- Side member of a walking robot's thigh or shin. Two of them, one on each side, make a link.
- Datum: the knee pivot. The other pivot is 105 mm along the link.
- At each pivot the plate meets either a motor horn (7.95 mm spigot, eight M2 holes on a 14 mm circle) or an 8 mm ball bearing with a 9.5 mm flange. Which one depends on the side.
- A front channel ties the two plates. Its face lies 26 mm ahead of the pivot line, and its M2 threads lie 17.5 mm ahead, 33 and 59 mm from the knee.
- An outer cover is held by two M2 screws, 3 mm ahead, at 26 and 66 mm.
- The next link's plate lies in the same plane, its pivot 36 mm beyond the knee.
- Drive torque to 2.5 N m in the plane of the plate.
- Eight a year.

One plate for every position is the aim, so both ends get the same 8 mm reamed seat and ring of eight holes. The seat takes a horn spigot or a bearing, and it is chamfered on both faces so that the plate can be turned over. Both seats are reamed in one jig, which holds the 105 mm.

The blank is flat 2 mm 5052, laser cut. The ends have a 10 mm radius, which leaves 16 mm to the next link. The front edge swells to 26 mm to meet the channel, while the rear edge stays straight at 10 mm.

The weakest section crosses two holes of the ring, where the plate is 20 mm wide: 2500 N mm / 110 mm³ = 23 MPa. That leaves room for a 16 × 31 mm window and a slot. The cover's tapped holes keep 3.5 mm of metal to either opening.

The part in CadQuery (millimetres):

```python
"""Leg plate. Side of a thigh or shin, from the knee axis."""

import math
import cadquery as cq

THICK = 2
M2 = 2
M2_CLEAR = 2.4
HORN_PCD = 14
RING = [(HORN_PCD / 2 * math.cos(math.radians(a)), HORN_PCD / 2 * math.sin(math.radians(a))) for a in range(0, 360, 45)]
BEARING_D = 8
SEAT_D, LEAD_IN = BEARING_D, 0.3  # reamed H7 and countersunk: the bearing slides in by hand, up to its flange
YOKE_W = 20
LINK = 105
LEG_FRONT = 26  # the front channel's face lies so far ahead of the pivot line
LINK_SCREW = 8.5
LEG_SCREWS, LEG_SIDE_SCREWS = (33, 59), [(-3, 26), (-3, 66)]  # both pairs have one middle, so that the side cover, turned end for end, fits the shin

end, middle = YOKE_W / 2, LEG_SIDE_SCREWS[0][0]
pivots = [(0, 0), (0, LINK)]

window = (
    cq.Sketch()
    .push([(middle - 1, sum(LEG_SCREWS) / 2)])
    .rect(16, 31)
    .reset()
    .vertices()
    .fillet(4)
)

plate = (
    cq.Workplane("XY")
    .polyline([(-end, 0), (-end, 5), (-LEG_FRONT, 20), (-LEG_FRONT, 68), (-end, LINK - 12), (-end, LINK), (end, LINK), (end, 0)])
    .close()
    .extrude(THICK)
    .edges("|Z and (not (<Y or >Y))")
    .fillet(6)
    .union(cq.Workplane("XY").pushPoints(pivots).circle(end).extrude(THICK))
)

plate = (
    plate.faces(">Z")
    .workplane(origin=(0, 0, 0))
    .placeSketch(window)
    .cutThruAll()
    .pushPoints([(middle, LINK - 27)])
    .slot2D(15, 11, 90)
    .cutThruAll()
    # each pivot: the centre hole and the ring of eight
    .pushPoints(pivots)
    .hole(SEAT_D)
    .pushPoints([(x, y + y0) for _, y0 in pivots for x, y in RING])
    .hole(M2_CLEAR)
    .pushPoints([(LINK_SCREW - LEG_FRONT, y) for y in LEG_SCREWS])
    .hole(M2_CLEAR)
    .pushPoints(LEG_SIDE_SCREWS)
    .hole(M2)
)

# The edges of the reamed seats
plate = (
    plate.edges("%CIRCLE")
    .filter(lambda edge: edge.IsClosed() and abs(2 * edge.radius() - SEAT_D) < 0.001)
    .chamfer(LEAD_IN)
)

result = plate
```
